- Job: keeps rain and dust (IP54) out of a drone's eight-sided hull, where a flat deck closes its top and another its underside.
- Datum: the hull's upright centre axis.
- Groove in the hull: a regular octagonal ring, 166.0 mm across its inner flats and 172.4 mm across its outer flats, so 3.2 mm wide; 2 mm deep. Corner radii are 7.9 mm inside and 11.1 mm outside.
- The deck lands flat on the hull round the groove and covers it fully.
- M3 screws pull the deck down; all stand 89.5 mm or more from the axis, measured square to the nearest side.
- The top deck comes off for service and must seal again.
- Temperature: -20 to 45 °C.
- Number: 300 a year.

The screws stand outside the groove, so one closed ring seals the hull and no screw needs a seal of its own. The deck lands on the hull itself, which makes the groove's depth, not the screw torque, set the squeeze.

I take 3 mm closed-cell foam. In a 2 mm groove it is squeezed by a third. Foam yields to an uneven printed hull at a low force, where solid rubber would push the deck up between screws.

The ring is 3 mm wide, 166.2 mm across its inner flats and 172.2 mm across its outer ones. That leaves 0.1 mm to each groove wall, so it drops in without stretching. Its corners, 8 and 11 mm, follow the groove.

It is cut from sheet by laser in one piece, so there is no joint to leak. At 300 a year this saves a cutting die. Top and bottom take the same piece.

The part in FreeCAD (millimetres):

```python
"""Deck gasket."""

import math

import FreeCAD as App
import Part
from FreeCAD import Vector

HULL_CORNER = 8
GASKET_IN = 83.1
GASKET_W = 3
GASKET_T = 3


def octagon(flat, diagonal, corner, height):
    a = diagonal * math.sqrt(2) - flat
    points = [
        Vector(flat, -a, 0),
        Vector(flat, a, 0),
        Vector(a, flat, 0),
        Vector(-a, flat, 0),
        Vector(-flat, a, 0),
        Vector(-flat, -a, 0),
        Vector(-a, -flat, 0),
        Vector(a, -flat, 0),
    ]
    outline = Part.Face(Part.makePolygon(points + points[:1]))
    prism = outline.extrude(Vector(0, 0, height))
    uprights = [e for e in prism.Edges if abs(e.CenterOfMass.z - height / 2) < 1e-3]
    return prism.makeFillet(corner, uprights)


outer = octagon(*[GASKET_IN + GASKET_W] * 2, HULL_CORNER + GASKET_W, GASKET_T)
inner = octagon(*[GASKET_IN] * 2, HULL_CORNER, GASKET_T)
gasket = outer.cut(inner)

result = gasket
Part.show(result)
```
